This is the lower of a cabinet's two tops, 60 a year. It closes a bay 828 mm wide between a side 16 mm thick on the left and a wall on the right that rises past it. Measure from the side's inner face and the back of the case, 356 mm deep.

It lies on the side, a rear rail 50 mm thick, a front rail 22 mm thick flush with the case front, and a cleat along the wall. The rails have 6 mm dowels at x = 60, 414 and 768, centred 11 and 345 mm from the back. The side has three at x = -7, at 60, 178 and 296 mm from the back. All stand up 15 mm.

It carries 25 kg in view, and must sand and refinish easily. Side and wall have upright grain; humidity runs from 30 to 65%. Nothing may project past the case.

Solid teak can be sanded again and again, and with its grain running left to right it swells front to back, just as the upright-grained side does. The two can therefore be glued together without a slot.

The board is 842 x 354 x 28 mm. It stops 2 mm short of the case's front and outer side, so a small error in glueing up doesn't make it project. Fifteen millimetres of dowel need holes 16 mm deep, and these stay blind, so the upper face is unbroken.

Along the front and the free end, the router cuts a step 8 mm high and 7 mm wide from the solid, which lightens the edge. The ledge is still 20 mm thick, so 4 mm of wood remains over the dowel holes that reach under it. Both exposed rims are eased to 2 mm. The right end stays square to butt against the wall, and the back is flush.

The part in FreeCAD (millimetres):

```python
"""Low top, with its underside on z = 0 and its back on y = 0. x = 0 is the middle of the bay, 414 mm from the side's inner face."""

import FreeCAD as App
import Part
from FreeCAD import Vector

OVERALL_W = 1321
OVERALL_D = 371
PLINTH_T = 15
WIDTH, DEPTH = OVERALL_W - 2 * PLINTH_T, OVERALL_D - PLINTH_T
SIDE, STEP_X = 16, 844
LOW_BAY = STEP_X - SIDE
TALL_BAY = WIDTH - STEP_X - 2 * SIDE
TOP_T, TOP_STEP, TOP_INSETS, EASE = 28, 8, (2, 9), 2
DOWEL_D = 6
DOWEL_L = 30
DOWEL_IN = 11
DOWEL_END = 60
DOWEL_HOLE = DOWEL_L / 2 + 1
UPRIGHT_DOWELS, UPRIGHT_DOWEL_IN = (DOWEL_END, DEPTH / 2, DEPTH - DOWEL_END), 7  # from the back, and from the inner face


def dowel_row(length):
    return (DOWEL_END - length / 2, length / 2 - DOWEL_END) + ((0,) if length > TALL_BAY else ())


bay = LOW_BAY

layers = []
for inset, height in zip(TOP_INSETS, (TOP_T - TOP_STEP, TOP_T)):
    ledge = SIDE - inset
    left, front = -bay / 2 - ledge, DEPTH - inset
    layer = Part.makeBox(bay + ledge, front, height, Vector(left, 0, 0))
    eased = []
    for edge in layer.Edges:
        mid = edge.CenterOfMass
        if abs(mid.z - height) < 1e-4 and (abs(mid.x - left) < 1e-4 or abs(mid.y - front) < 1e-4):
            eased.append(edge)
    layers.append(layer.makeFillet(EASE, eased))
top = layers[0].fuse(layers[1])

dowels = [
    Part.makeCylinder(DOWEL_D / 2, DOWEL_HOLE, Vector(x, y, 0))
    for x, y in [(x, y) for x in dowel_row(bay) for y in (DOWEL_IN, DEPTH - DOWEL_IN)]
    + [(-(bay / 2 + UPRIGHT_DOWEL_IN), y) for y in UPRIGHT_DOWELS]
]

result = top.cut(Part.makeCompound(dowels)).removeSplitter()
Part.show(result)
```
